At the foot of the machine's guard, front and rear, a bar lies on the steel table and closes the gap between two corner posts. We use 24 a year.

Take the bar's mid-length as zero, with x to the right. The posts are 40 mm square profiles with 8 mm slots, and their facing sides are 1,520 mm apart. Their slots can hold the head of an M8 button-head screw. The table has M8 threads under the bar at x −500 and +500. Another post of the same profile stands on top at x +50. It ends in an M8 button-head screw, which the bar must hold and which a 5 mm key must reach from below before the bar goes on the table.

Door stops, good for 500 N each, clamp anywhere along the inner side. The rear bar also holds the gasket of a 5 mm pane along its top.

Stops, gasket and middle post all need a slot somewhere along the bar. Slotted 40 × 40 mm profile in 6063 aluminium has one on every side, so I saw it to 1,520 mm and add only holes.

Each end has an M8 thread, 20 mm deep, in the profile's core. A button-head screw there slides into the corner post's slot, so no outside brackets get in the way of doors.

At x ±500, a 15 mm counterbore opens the top slot down to its floor, 12.2 mm deep, and a 9 mm hole goes on through. The screw head then bears on the profile's core instead of bending the slot's lips, and it lies below the top face, clear of the gasket.

The middle post's screw head sits in the top slot. A 7 mm hole through the bar at x +50 lets the 5 mm key reach it from underneath.

The part in build123d (millimetres):

```python
"""Long sill."""

from functools import cache
from build123d import *

def on(side, level, points):
    """Places on the face that looks toward side ("+z", "-y", ...) at that level; a point gives the other two coordinates."""
    k = "xyz".index(side[1])
    normal = [(1 if side[0] == "+" else -1) * (i == k) for i in range(3)]
    return [Location(Plane(origin=(*p[:k], level, *p[k:]), z_dir=normal)) for p in points]


def grid(first, second):
    return [(a, b) for a in first for b in second]


def both(half, middle=0):
    return (middle - half, middle + half)


TAP_DRILL = {3: 2.5, 4: 3.3, 5: 4.2, 6: 5, 8: 6.8, 10: 8.5, 12: 10.2, 16: 14}
CLEAR = {3: 3.4, 4: 4.5, 5: 5.5, 6: 6.6, 8: 9, 10: 11}
SINK_D = {3: 6.5, 4: 8, 5: 10, 6: 11, 8: 15, 10: 18}
WIDTH = 1600
TUBE = 40
SPAN_X = WIDTH - 2 * TUBE
PROFILE, SLOT, SLOT_LIP, SLOT_DEEP, SLOT_WIDE, END_THREAD = 40, 8.2, 4.5, 12.2, 20, 20
MID_POST_X = 50
LONG_SILL_SCREWS = both(500)
KEY_HOLE = 7  # for the key of the screws that lie in the slots
HIGH = (Align.CENTER, Align.CENTER, Align.MAX)
CUT = Mode.SUBTRACT


def holes(spots, d, depth):
    with Locations(*spots):
        Cylinder(d / 2, depth, align=HIGH, mode=CUT)


def clear_holes(spots, m, depth):
    holes(spots, CLEAR[m], depth)


def guard_section():
    a, lip, floor = PROFILE / 2, PROFILE / 2 - SLOT_LIP, PROFILE / 2 - SLOT_DEEP
    half = [(a + 1, SLOT / 2), (lip, SLOT / 2), (lip, SLOT_WIDE / 2), (SLOT_WIDE / 2 + 1.7, SLOT_WIDE / 2), (floor, floor - 1.7)]
    with BuildSketch(mode=Mode.PRIVATE) as sketch:
        RectangleRounded(PROFILE, PROFILE, 2)
        with PolarLocations(0, 4):
            Polygon(*[(x, -y) for x, y in half], *half[::-1], align=None, mode=CUT)
        with GridLocations(30, 30, 2, 2):
            RectangleRounded(5.6, 5.6, 0.8, mode=CUT)
        Circle(TAP_DRILL[8] / 2, mode=CUT)
    return sketch.sketch


def guard_bar(length, end_threads=True):
    """A length of guard profile along x."""
    extrude(Plane.YZ * guard_section(), length / 2, both=True)
    if end_threads:
        holes(on("+x", length / 2, [(0, 0)]) + on("-x", -length / 2, [(0, 0)]), 8, END_THREAD)


def sill_holes(xs):
    holes(on("+z", PROFILE / 2, grid(xs, [0])), SINK_D[8], SLOT_DEEP)
    clear_holes(on("+z", PROFILE / 2, grid(xs, [0])), 8, PROFILE)


@cache
def make_long_sill():
    with BuildPart() as sill:
        guard_bar(SPAN_X)
        sill_holes(LONG_SILL_SCREWS)
        holes(on("+z", PROFILE / 2, [(MID_POST_X, 0)]), KEY_HOLE, PROFILE)
    return sill.part


result = make_long_sill()
```
